Job: hold the boat's Wi-Fi antenna upright under the gantry's beam, clear of the metal leg beside it.

The antenna is a white disc, 148 mm across, 76 mm tall and 0.38 kg, with an M12 stud 16 mm long below. Keep at least 60 mm of air between it and the leg.

Take the leg's flat inner face as datum. It is 6 mm plate with two 5.5 mm holes, level with each other and 30 mm apart. The underside of the beam's cover is 138 mm above these holes, and the antenna needs some air there too. The lead hangs down from the antenna's middle.

People steady themselves on anything up there, so allow for a hand's 150 N at the antenna. Salt spray and sun; one per boat, 20 boats a year.

The hand decides this part, not the antenna. I set the antenna 155 mm from the leg, which leaves 81 mm of air beside the disc. There 150 N makes 23 N m at the leg.

The bracket is one bent strip of aluminium 5052-H32, 68 mm wide. At 6 mm thickness the full section carries 57 MPa, and about 68 MPa where the two screw holes weaken it. At 3 mm the full section would reach 228 MPa and the strip would bend for good.

The upright flange reaches 18 mm below the screws. Against that heel each M5 screw pulls with about 650 N. The arm's top lies 30 mm above the screws, so the antenna ends 32 mm below the beam's cover.

A 12.5 mm hole takes the stud, and the arm runs 22 mm past it. The bend has a 9 mm inside radius, which suits this thickness. Laser cutting, one bend and powder coating make it without tooling.

CAD program (build123d, mm):

```python
"""Puck bracket."""

from build123d import *

SHEET, BEND_R = 3, {2: 2, 3: 3, 5: 8, 6: 9}  # the inside radius of a bend, by thickness
LEG_T = 6
PUCK_ARM = 155
PUCK_W = 68
PUCK_TOP = 30
PUCK_SCREWS = (-15, 15)


def facing(at, way):
    """The place at a point whose z axis points that way."""
    return Plane(at, z_dir=way).location


def bores(holes):
    """Cutters for holes given as (place, diameter, depth)."""
    return [place * Pos(0, 0, -depth) * Solid.make_cylinder(d / 2, depth + 2) for place, d, depth, *_ in holes]


def strip(corners, t=SHEET):
    """The section of bent sheet, from the corners of its middle line."""
    with BuildSketch(mode=Mode.PRIVATE) as section:
        with BuildLine():
            FilletPolyline(*corners, radius=BEND_R[t] + t / 2)
        trace(line_width=t)
    return section.sketch


m = LEG_T / 2
with BuildPart() as bracket:
    extrude(Plane.XZ * strip([(-m, -18), (-m, PUCK_TOP - m), (-PUCK_ARM - 22, PUCK_TOP - m)], LEG_T), PUCK_W / 2, both=True)
    add(bores([(Pos(-PUCK_ARM, 0, PUCK_TOP), 12.5, LEG_T + 2), *[(facing((0, y, 0), (1, 0, 0)), 5.5, LEG_T + 2) for y in PUCK_SCREWS]]), mode=Mode.SUBTRACT)

result = bracket.part
```
